The moving plate of a 3D printer's head axis. Sizes in mm from its middle, the rail's seat (up or down) and the bracket's front face (behind).

- Bracket: 36 wide, 9 to 29 down; three M4 threads 11.5 apart, 22 down; kerb at 29.
- Head: four pressed pillars, knurls 5.58, rear heads 7 x 0.6; at 19.2 left and 18.6 right, level, and 7 either side, 5 down.
- Two belt clamps on a rear-facing flat 23 behind, 11 to 35 up: M3 screws 14.5 either side, 25 up; 2.5 pegs 11.2 lower; 125 N sideways.
- Beam to pass: front edge 12.3 behind, top 9.5 up.
- Stop pin behind, 4.75 up, on an M4 countersunk screw; 125 N.
- Two pressed switch posts, knurls 4.58, front heads 5.8 x 0.6; 21.1 left, 13.75 and 23.25 up; snap-in socket 6.2 x 11, 8 right, 20 up.
- Tie for the printer's loom: 24 right, through the plate at 13 and 22 up.
- Behind the beam's front edge, stay within 19 of middle.
- 3,000 yearly.

The belts clamp behind the beam's front edge and the head hangs in front, so the plate must reach over the beam. I make it one J-shaped 6063-T6 profile with a 4 mm wall, so there is no joint between the clamps' flat and the face that carries the pillars. Milling it from solid would take a 310 g block for about 56 g of part, and 3,000 a year pays for a die.

Lengths of 60 mm give room for the outer pillars and the switch. The hood is then milled to 36 mm, which keeps it 1 mm inside its side limit. Its bends are 3 mm inside and 7 mm outside, so the return leg is flat for the clamps' full 24 mm. The leg ends 1.5 mm above the beam.

Pillar holes are reamed to 5.5 mm, 0.08 mm under the knurls, with counterbores 0.7 mm deep so that the heads lie below the back face. The socket's window has a 1.8 mm recess in front for its latches.

The part in FreeCAD (millimetres):

```python
"""Carriage plate. x runs right from its middle, y down from the rail's seat, and z to the rear from the pillars' front tips; the bracket's front face is at z = 15."""

import math
import FreeCAD as App
import Part
from FreeCAD import Vector

CLEAR = {2: 2.2, 3: 3.4, 4: 4.5}
BEAM_T = 9.5
STOP_Y = -BEAM_T / 2
PLATE_W, PLATE_T, PLATE_CORNER, NECK_R = 60, 4, 3, 0.5
HOOD_W, HOOD_H, BEND_R = 36, 27, 3
PLATE_NEAR, PLATE_FAR, HOOD_Y, LEG_END = -28, 29, -42, -11
STANDOFF_L = 11
PLATE_Z = STANDOFF_L
PLATE_BACK = PLATE_Z + PLATE_T
HOOD_Z = PLATE_Z + HOOD_H
HOT_END_Y, SHROUD_Y = 5, 0  # their heads lie clear of the bracket's seat
STANDOFFS = [(-19.2, SHROUD_Y), (-7, HOT_END_Y), (7, HOT_END_Y), (18.6, SHROUD_Y)]  # M3; the inner pair suits a hot end with holes 14 apart
STANDOFF_HOLE = 5.5
STANDOFF_HEAD = 7
LEAD_IN = 0.3
HEAD_SEAT = 0.7
HEAD_PLAY = 0.2
PLATE_SCREW_PITCH = 11.5
PLATE_SCREW_Y = 22
PLATE_SCREWS = [(k * PLATE_SCREW_PITCH, PLATE_SCREW_Y) for k in (-1, 0, 1)]
TIE_D, TIE_HOLES = 4, [(24, -22), (24, -13)]  # for the tie that holds the printer's loom
ANCHOR_SPAN = 29
ANCHOR_Y = -25
KEY_Y = 11.2
KEY_HOLE = 2.7
ANCHORS = [(k * ANCHOR_SPAN / 2, ANCHOR_Y) for k in (-1, 1)]
SWITCH_X = -21.1
SWITCH_Y = -18.5
SWITCH_PITCH = 9.5
POST_HOLE = 4.5
POST_HEAD = 5.8
POSTS = [(SWITCH_X, SWITCH_Y + k * SWITCH_PITCH / 2) for k in (-1, 1)]
SOCKET_X = 8
SOCKET_Y = -20
SOCKET_W = 8
SOCKET_H = 6.2
SOCKET_PLAY = 0.2
ARM_T = 0.8
ARM_GAP = 0.7
ARM_SPAN = SOCKET_W + 2 * (ARM_GAP + ARM_T)
WINDOW_W, WINDOW_L, WINDOW_R = SOCKET_H + SOCKET_PLAY, ARM_SPAN + SOCKET_PLAY, 1.5
RECESS_L, RECESS_DEPTH = 14, 1.8  # in the plate's front, for the latches
SUNK_D = 8.96
SUNK_SEAT = 0.1


def pillar_seat(hole, head):
    """Counterbore, lead-in and reamed hole for a pillar; they run down from z = 0."""
    lead_z = -HEAD_SEAT - LEAD_IN
    reamed = Part.makeCylinder(hole / 2, PLATE_T + lead_z, Vector(0, 0, -PLATE_T))
    lead_in = Part.makeCone(hole / 2, hole / 2 + LEAD_IN, LEAD_IN, Vector(0, 0, lead_z))
    bore = Part.makeCylinder((head + HEAD_PLAY) / 2, HEAD_SEAT, Vector(0, 0, -HEAD_SEAT))
    return reamed.multiFuse([lead_in, bore])


def bent_block(y, z, height, radius):
    """Block as wide as the hood, from y to the leg's end, with its two edges at y rounded."""
    block = Part.makeBox(HOOD_W, LEG_END - y, height, Vector(-HOOD_W / 2, y, z))
    bends = [e for e in block.Edges
             if abs(e.CenterOfMass.x) < 1e-6 and abs(e.CenterOfMass.y - y) < 1e-6]
    return block.makeFillet(radius, bends)


half_w, half_hood = PLATE_W / 2, HOOD_W / 2
neck_y = HOOD_Y + BEND_R + PLATE_T
outline = [
    (-half_hood, neck_y),
    (half_hood, neck_y),
    (half_hood, PLATE_NEAR),
    (half_w - PLATE_CORNER, PLATE_NEAR),
    (half_w, PLATE_NEAR + PLATE_CORNER),
    (half_w, PLATE_FAR - PLATE_CORNER),
    (half_w - PLATE_CORNER, PLATE_FAR),
    (-half_w + PLATE_CORNER, PLATE_FAR),
    (-half_w, PLATE_FAR - PLATE_CORNER),
    (-half_w, PLATE_NEAR + PLATE_CORNER),
    (-half_w + PLATE_CORNER, PLATE_NEAR),
    (-half_hood, PLATE_NEAR),
]
points = [Vector(x, y, PLATE_Z) for x, y in outline]
face = Part.Face(Part.makePolygon(points + points[:1]))
plate = face.extrude(Vector(0, 0, PLATE_T))
neck = [e for e in plate.Edges
        if math.isclose(abs(e.CenterOfMass.x), half_hood, abs_tol=1e-6)
        and math.isclose(e.CenterOfMass.y, PLATE_NEAR, abs_tol=1e-6)]
plate = plate.makeFillet(NECK_R, neck)

# the hood, whose return leg takes the belts
hood = bent_block(HOOD_Y, PLATE_Z, HOOD_H, BEND_R + PLATE_T)
hood = hood.cut(bent_block(HOOD_Y + PLATE_T, PLATE_BACK, HOOD_H - 2 * PLATE_T, BEND_R))
plate = plate.fuse(hood).removeSplitter()

post_seat = pillar_seat(POST_HOLE, POST_HEAD).rotated(Vector(0, 0, 0), Vector(1, 0, 0), 180)
standoff_seat = pillar_seat(STANDOFF_HOLE, STANDOFF_HEAD)
holes = [post_seat.translated(Vector(x, y, PLATE_Z)) for x, y in POSTS]
holes += [standoff_seat.translated(Vector(x, y, PLATE_BACK)) for x, y in STANDOFFS]
for places, d in ((PLATE_SCREWS, CLEAR[4]), (TIE_HOLES, TIE_D)):
    for x, y in places:
        holes.append(Part.makeCylinder(d / 2, PLATE_T, Vector(x, y, PLATE_Z)))
for x, y in ANCHORS:
    holes.append(Part.makeCylinder(3 / 2, PLATE_T, Vector(x, y, HOOD_Z - PLATE_T)))
    holes.append(Part.makeCylinder(KEY_HOLE / 2, PLATE_T, Vector(x, y + KEY_Y, HOOD_Z - PLATE_T)))
for hole in holes:
    plate = plate.cut(hole)

stop = Vector(0, STOP_Y, PLATE_Z)
sunk_r = SUNK_D / 2 + SUNK_SEAT
plate = plate.cut(Part.makeCylinder(CLEAR[4] / 2, PLATE_T, stop))
plate = plate.cut(Part.makeCone(sunk_r, CLEAR[4] / 2, sunk_r - CLEAR[4] / 2, stop))

for length, depth in ((WINDOW_L, PLATE_T), (RECESS_L, RECESS_DEPTH)):  # the socket's window
    corner = Vector(SOCKET_X - WINDOW_W / 2, SOCKET_Y - length / 2, PLATE_Z)
    window = Part.makeBox(WINDOW_W, length, depth, corner)
    uprights = [e for e in window.Edges if abs(e.CenterOfMass.z - PLATE_Z - depth / 2) < 1e-6]
    plate = plate.cut(window.makeFillet(WINDOW_R, uprights))

result = plate.removeSplitter()
Part.show(result)
```
